- One of two pinions that turn a robot's waist. They are biased against each other, so each is loaded on one flank even at rest.
- Ring gear: internal, module 6, 93 teeth, 20°, teeth 44 mm wide. The gearbox axis stands 228 mm from the ring's axis.
- Gearbox shaft: 50 mm, pointing down, with two opposite keys 14 mm wide. Its shoulder is level with the top of the ring's teeth. The shaft ends 65.5 mm below that, with an M16 thread for a screw and washer.
- Torque: 650 N m rated, 1,200 N m at peak, in both directions.
- Greased, behind a seal.
- Needed: 600 a year.

The centre distance settles the teeth: 228 = 6 × (93 − z) / 2, so z = 17. That is about the fewest that a 20° hob cuts without undercut.

At peak the tooth force is 1,200 / 0.051 = 23.5 kN. On 44 mm of width, with a form factor of 0.30, the root sees about 23,500 / (44 × 6 × 0.30) = 297 MPa. That calls for 42CrMo4, hobbed and then induction-hardened. The bore is ground afterwards.

The teeth sit at the shoulder end, close under the gearbox's bearing, which keeps the overhang short. A hub 80 mm across carries on below them to a length of 66 mm, half a millimetre past the shaft's end, so that the washer clamps the pinion and not the shaft.

Both keyways are broached right through. Nearly 14 mm of metal remains between their corners and the tooth roots. The teeth are thinned by 0.3 mm for backlash, which the bias takes up.

CAD program (FreeCAD, mm):

```python
"""Waist pinion, drawn upside down: z = 0 is the end that meets the shaft's shoulder, and the hub points up."""

import math
import FreeCAD as App
import Part
from FreeCAD import Vector

LEAD_IN = 1
HOB_TIP = 0.2  # its radius, in modules
WAIST_MODULE = 6
PINION_TEETH = 17
PINION_W = 44


def polar(r, angle):
    return Vector(r * math.cos(math.radians(angle)), r * math.sin(math.radians(angle)), 0)


def spline(points):
    curve = Part.BSplineCurve()
    curve.interpolate(points)
    return curve.toShape()


def turned(profile):
    """Revolves a profile (r, z) about the z axis."""
    points = [Vector(r, 0, z) for r, z in profile]
    face = Part.Face(Part.makePolygon(points + points[:1]))
    return face.revolve(Vector(0, 0, 0), Vector(0, 0, 1), 360)


def gear(module, teeth, tip_r, root_r, backlash):
    """An involute outline of 20 degrees, with a tooth on +x."""
    pitch_r, pressure = module * teeth / 2, math.radians(20)
    base_r = pitch_r * math.cos(pressure)

    def half(r):
        roll = math.acos(base_r / max(r, base_r))
        return math.degrees((math.pi * module / 2 - backlash) / (2 * pitch_r) + math.tan(pressure) - pressure - math.tan(roll) + roll)

    def trochoid(angle):
        """A point (r, half the tooth's angle) of the fillet that the hob's rounded tip leaves."""
        tip, depth = HOB_TIP * module, pitch_r - root_r
        corner = math.pi * module / 4 + backlash / 2 - depth * math.tan(pressure) - tip * math.tan(math.pi / 4 - pressure / 2)
        roll = (depth - tip) * math.tan(angle)
        u, v = roll + tip * math.sin(angle), root_r + tip * (1 - math.cos(angle))
        return math.hypot(u, v), 180 / teeth - math.degrees((corner - roll) / pitch_r + math.atan2(u, v))

    root = [trochoid(math.radians(angle)) for angle in (0, 20, 40, 52, 60, 66)] + [(base_r, half(base_r))]
    radii = [base_r + (tip_r - base_r) * (k / 4) ** 1.5 for k in range(5)]

    def side(at, way):
        """One side of a tooth, from the root to the tip."""
        return [
            spline([polar(r, at + way * turn) for r, turn in root]),
            spline([polar(r, at + way * half(r)) for r in radii]),
        ]

    edges, step = [], 360 / teeth
    for k in range(teeth):
        at = 360 * k / teeth
        edges += side(at, -1)
        edges.append(Part.Arc(*(polar(tip_r, at + way * half(tip_r)) for way in (-1, 0, 1))).toShape())
        edges += reversed(side(at, 1))
        edges.append(Part.Arc(*(polar(root_r, at + turn) for turn in (root[0][1], step / 2, step - root[0][1]))).toShape())
    return Part.Face(Part.Wire(edges))


PINION_BORE = 50
PINION_H = 66
PINION_KEY = 14
PINION_BACKLASH = 0.3
PINION_TIP_R = WAIST_MODULE * (PINION_TEETH / 2 + 1)
# with a lead-in on each square outer corner
PINION_BLANK = [
    (PINION_BORE / 2, LEAD_IN),
    (PINION_BORE / 2 + LEAD_IN, 0),
    (PINION_TIP_R - LEAD_IN, 0),
    (PINION_TIP_R, LEAD_IN),
    (PINION_TIP_R, PINION_W - LEAD_IN),
    (PINION_TIP_R - LEAD_IN, PINION_W),
    (40, PINION_W),
    (40, PINION_H - LEAD_IN),
    (40 - LEAD_IN, PINION_H),
    (PINION_BORE / 2 + LEAD_IN, PINION_H),
    (PINION_BORE / 2, PINION_H - LEAD_IN),
]
PINION_KEY_TO = PINION_BORE / 2 + 3.8  # two keys, DIN 6885

outline = gear(WAIST_MODULE, PINION_TEETH, PINION_TIP_R + 0.5, PINION_TIP_R - 2.25 * WAIST_MODULE, PINION_BACKLASH)
teeth = outline.extrude(Vector(0, 0, PINION_H + 2)).translated(Vector(0, 0, -1))
keys = Part.makeBox(2 * PINION_KEY_TO, PINION_KEY, PINION_H, Vector(-PINION_KEY_TO, -PINION_KEY / 2, 0))

pinion = turned(PINION_BLANK).common(teeth).cut(keys)

result = pinion.removeSplitter()
Part.show(result)
```
